Two power switches with insulated tabs lose 2 W each, and the tabs must stay below 80 °C in air of up to 45 °C that rises without a fan. Datum is the middle of the line where the switches' mounting plane meets the circuit board: their M3 screws sit 25 mm to each side and 24 mm up, and M3 studs come up through the board 37 mm to each side and 3.5 mm behind the plane, reaching 6 mm in and carrying the part. Behind the plane there is room 100 mm wide, 40 deep and 65 high, with the board ending 9 mm back; 600 a year.

The allowed rise is 35 K for 4 W, so the sink must stay below 8.7 K/W. Nine fins 22 mm deep on a base 83 mm wide, cut 50 mm long, give about 0.027 m². At 6 W/m²K that is about 6 K/W, a rise of 25 K.

The section is constant, so I extrude it in 6063-T6, saw it, drill and tap it in a jig and anodise it black. The fins taper from 3 to 1.8 mm at 10 mm pitch. The gaps stay at least 7 mm wide, which suits both the die and slow rising air. The fins stand upright and run past the board's edge, where air comes up freely.

The 6 mm base gives the switch screws a full thread, and their holes fall between fins. The foot holes are threaded 8 mm deep for studs that reach 6 mm. They leave only 1 mm of metal behind the thread, which I accept for this light load.

The model, in CadQuery:

```python
"""Heat sink."""

import cadquery as cq

SIDES = (-1, 1)
HEAD_HOLE = 4
TRIACS = [(15, 45), (15, 95)]
TRIAC_HOLE_Z = 24
SINK_BASE, SINK_H, FINS, FIN_PITCH, FIN_H, FIN_ROOT, FIN_TIP = 6, 50, 9, 10, 22, 3, 1.8
SINK_FEET, SINK_THREAD, SINK_DRILL = [(-3.5, s * 37) for s in SIDES], 8, 11
TRIAC_SPAN = TRIACS[1][1] - TRIACS[0][1]

half_width = ((FINS - 1) * FIN_PITCH + FIN_ROOT) / 2
section = [(0, -half_width)]
for i in range(FINS):
    y = (i - (FINS - 1) / 2) * FIN_PITCH
    section += [
        (-SINK_BASE, y - FIN_ROOT / 2),
        (-SINK_BASE - FIN_H, y - FIN_TIP / 2),
        (-SINK_BASE - FIN_H, y + FIN_TIP / 2),
        (-SINK_BASE, y + FIN_ROOT / 2),
    ]
section.append((0, half_width))

sink = (
    cq.Workplane("XY")
    .polyline(section)
    .close()
    .extrude(SINK_H)
    # all but the outermost fin roots
    .edges("|Z")
    .edges(">X or (not (<Y or >Y))")
    .fillet(0.8)
)

# M3
sink = (
    sink.faces("<Z")
    .workplane(origin=(0, 0, 0))
    .pushPoints(SINK_FEET)
    .cskHole(3, HEAD_HOLE, 90, depth=SINK_THREAD)
    .faces("<Z")
    .workplane(origin=(0, 0, 0))
    .pushPoints(SINK_FEET)
    .hole(2.5, SINK_DRILL)
)

sink = (
    sink.faces(">X")
    .workplane(origin=(0, 0, 0))
    .pushPoints([(s * TRIAC_SPAN / 2, TRIAC_HOLE_Z) for s in SIDES])
    .hole(3, SINK_BASE)
)

result = sink
```
